Where three jaw slots meet in the top of a gripper, this cover keeps dirt out and stops the driving hook from falling out during assembly. It lies on the body's top face with three M4 threads, chamfered to 4.6 mm, on radius 16 at 30, 150 and 270°; at those angles optional 15 mm sleeves stand on radius 29, in holes whose chamfers begin at radius 21.2, while the jaws, at 90, 210 and 330°, have inner tops 16 mm wide that move out to radius 20 and may leave no gap of 1 mm. In service the hook stops 0.26 mm below the top face and puts no load on the cover, workpieces come close above it, and 1,000 are needed a year.

With no working load, a plain plate is enough: 2 mm DC01 sheet, laser cut, countersunk, tumbled and blackened against light rust.

The outline is a 42 mm circle. Its 21 mm radius stays 0.2 mm clear of the sleeve holes' chamfers. Three small flats at radius 20.2 face the jaws. At full opening they still overlap the middle of the jaws' inner tops by 0.2 mm, and gaps of about 0.6 mm open at the corners.

Workpieces come close, so nothing may stand proud. The countersinks are 8.4 mm wide and take low M4 heads flush with the plate. Below them the holes are 5.5 mm, so the cones centre the plate on its three screws. The heads are 2.2 mm high and reach 0.2 mm into the threads' chamfers.

CAD program (CadQuery, mm):

```python
"""Centre cover."""

from math import cos, radians, sin
import cadquery as cq

SIDE_ANGLES = (30, 150, 270)  # the screws lie midway between the jaws
CAP_D, CAP_T, CAP_FLAT_R = 42, 2, 20.2
CAP_SCREW_R = 16
CAP_HEAD_D = 8
CAP_HEAD_RIM = 0.2
CAP_HOLE_D = 5.5
CAP_SINK_D = CAP_HEAD_D + 2 * CAP_HEAD_RIM  # the heads lie flush


def polar(r, angle):
    return (r * cos(radians(angle)), r * sin(radians(angle)))


# a triangle's corners lie twice as far out as its flats
flats = (
    cq.Workplane("XY")
    .polygon(3, 4 * CAP_FLAT_R)
    .extrude(CAP_T)
    .rotate((0, 0, 0), (0, 0, 1), SIDE_ANGLES[0])
)

cap = (
    cq.Workplane("XY")
    .circle(CAP_D / 2)
    .extrude(CAP_T)
    .intersect(flats)
    .faces(">Z")
    .workplane(origin=(0, 0, CAP_T))
    .pushPoints([polar(CAP_SCREW_R, a) for a in SIDE_ANGLES])
    .cskHole(CAP_HOLE_D, CAP_SINK_D, 90)
)

result = cap
```
